- Carries the drive of a floor cleaner down through the hollow neck of its swivelling turret.
- Datum: the spindle's lower end, height 0.
- Lower gear: acetal, 5.6 mm long from height 0, bore 1.98 mm, pressed on.
- Turret neck: plain acetal bore, 3.2 mm at the bottom and 3.4 mm at the top, from height 5.7 to 16.4. The spindle turns in it, and the neck needs 0.3 mm of end play between the two gears.
- Upper gear: acetal, hub 5 mm long, bore 1.98 mm, pressed on above the neck.
- Upper bearing: a blind nylon hole of 2.15 mm, from height 22.2 to 27.5.
- Torque: 10 mN m in use, 52 mN m stalled, at 190 rpm.
- Greased, indoors.
- The gears are pressed on by hand press, without gauges.
- 200,000 a year.

Hand pressing without gauges asks for stops on the part itself. So the spindle is 3 mm thick between the gears and 2 mm at both ends, and each gear goes on until it meets a shoulder. The shoulders are at 5.6 and 16.6 mm. That makes 11.0 mm against a neck of 10.7, and leaves the 0.3 mm of play.

Turning would cut most of the bar away at each end. Cold heading starts from 3 mm wire and extrudes the ends down to 2 mm, with no chips, which pays at 200,000 a year. C10C is soft enough for that. At stall the thin end sees 16 x 52/(π x 2³) = 33 MPa in shear, which is little for it.

Both ends are then knurled under the gears, because a smooth shaft could slip in acetal. The knurl is straight and measures 2.1 mm over its ridges; the model leaves it out. The top stays smooth for its bearing. It is 26.5 mm long overall, so it stops 1 mm short of the blind hole's end. Chamfers of 0.3 mm lead the gears on.

The model, in FreeCAD:

```python
"""Spindle. Its ends are drawn plain, without the straight knurls of 2.1 under both gears. The gears stop on the journal's shoulders and so leave the neck 0.3 of end play"""

import FreeCAD as App
import Part
from FreeCAD import Vector

PLAY = 0.2  # running play of moulded pieces
WHEEL_D = 17
AXLE_Z = WHEEL_D / 2
NECK_Z = 27.2
SHAFT_D = 2
JOURNAL_D = 3  # the spindle between its two gears
MITRE_FRONT = 2.3
MITRE_END = 7.9
SPUR_HUB_Z = NECK_Z + PLAY
SPINDLE_Z, SPINDLE_L = AXLE_Z + MITRE_FRONT, 26.5
JOURNAL = (MITRE_END - MITRE_FRONT, SPUR_HUB_Z - SPINDLE_Z)  # its shoulders, from the spindle's lower end
SHAFT_CHAMFER = 0.3


def turned(points):
    """A profile of (radius, z) revolved about the upright."""
    corners = [Vector(r, 0, z) for r, z in points]
    profile = Part.Face(Part.makePolygon(corners + corners[:1]))
    return profile.revolve(Vector(0, 0, 0), Vector(0, 0, 1), 360)


def shaft_profile(length):
    r = SHAFT_D / 2
    return [(0, 0), (r - SHAFT_CHAMFER, 0), (r, SHAFT_CHAMFER), (r, length - SHAFT_CHAMFER), (r - SHAFT_CHAMFER, length), (0, length)]


def spindle_profile():
    plain, (low, high), r = shaft_profile(SPINDLE_L), JOURNAL, SHAFT_D / 2
    return plain[:3] + [(r, low - 0.1), (r + 0.1, low), (JOURNAL_D / 2, low), (JOURNAL_D / 2, high), (r + 0.1, high), (r, high + 0.1)] + plain[3:]


spindle = turned(spindle_profile())

result = spindle
Part.show(result)
```
